A flap swings under a carton to stop it falling out of a gripper. This is the shaft it swings on.

Measure from the middle. Plain bushes with a 16 mm bore sit in four ribs, 8 mm thick, at ±70 and ±266. The flap's two arms are at ±58. A toothed pulley, 57 mm in pitch diameter, has its belt centred at 97 and its hub's fixing point at 121. Collars centred at ±277.2 keep the shaft from wandering. Arms, pulley and collars all have 16 mm bores and must turn with the shaft without slipping. The drive gives 30 N m through half a turn, several times a minute, in cardboard dust. The shaft slides in from one end after the rest is in place. 300 a year.

Sliding in from the end rules out shoulders, so the shaft is one plain diameter. I use bright C45 bar, 16 mm h9 (15.957 to 16.000 mm, drawn at 15.96), cut to 580 mm with 1 mm chamfers, which passes through every bore and runs in the bushes as it is.

Five 5 mm cross holes take pins for the two arms, the pulley hub and the two collars, at ±58, 121 and ±277.2. Pins can't slip as set screws can. The holes all lie in one plane, so all five are drilled from the same side. Holes made apart would not line up closely enough for tight pins, as the arms and ribs are welded in place and may sit some tenths of a millimetre off. So only the arms, pulley and collars are drilled beforehand, to 4.8 mm, and the bar goes in plain. At assembly each hub's hole guides the drill through the shaft, and is then reamed to 5 mm through hub and shaft together. The program draws the shaft as it is after that.

At 30 N m the torsion is 38 MPa. The belt pulls with 30 / 0.0286 = 1,050 N between two ribs, which bends the shaft to about 60 MPa. Both are modest for C45, even with the cross holes. The pulley's pin works harder: it alone passes on the 30 N m, which puts 30 / 0.016 = 1,880 N on each of its two sections, or 95 MPa, to and fro. That is too much for a soft pin over the years, so it must be a hardened one (ISO 8734). The ends stand about 7 mm beyond the collars. Blackening is enough protection indoors.

The part in CadQuery (millimetres):

```python
"""Jaw rod."""

import cadquery as cq

SLIP = 0.04  # the shaft is drawn this much under its 16 mm bores
LEAD = 1  # lead-in chamfer
PLATE = 8
JAW_HALF = 270
RIB_YS = (-266, -70, 70, 266)
TOE_ROD_D = 16
TOE_ROD_L = 2 * JAW_HALF + 40
TOE_ARM_T = 12
TOE_PIN = 5
TOE_BUSH = (18, 24, 1)
TOE_COLLAR_W = 12
PULLEY_Y = 79
PULLEY_PIN = 42

TOE_ARM_Y = RIB_YS[2] - PLATE / 2 - TOE_BUSH[2] - 1 - TOE_ARM_T / 2
TOE_COLLAR_Y = JAW_HALF + TOE_BUSH[2] + 0.2 + TOE_COLLAR_W / 2
TOE_PINS = (-TOE_ARM_Y, TOE_ARM_Y, PULLEY_Y + PULLEY_PIN, -TOE_COLLAR_Y, TOE_COLLAR_Y)

rod = (
    cq.Workplane("XY")
    .cylinder(TOE_ROD_L, (TOE_ROD_D - SLIP) / 2)
    .edges("%CIRCLE")
    .chamfer(LEAD)
)
pins = (
    cq.Workplane("YZ")
    .workplane(offset=-TOE_ROD_D / 2)
    .pushPoints([(0, z) for z in TOE_PINS])
    .circle(TOE_PIN / 2)
    .extrude(TOE_ROD_D)
)

result = rod.cut(pins)
```
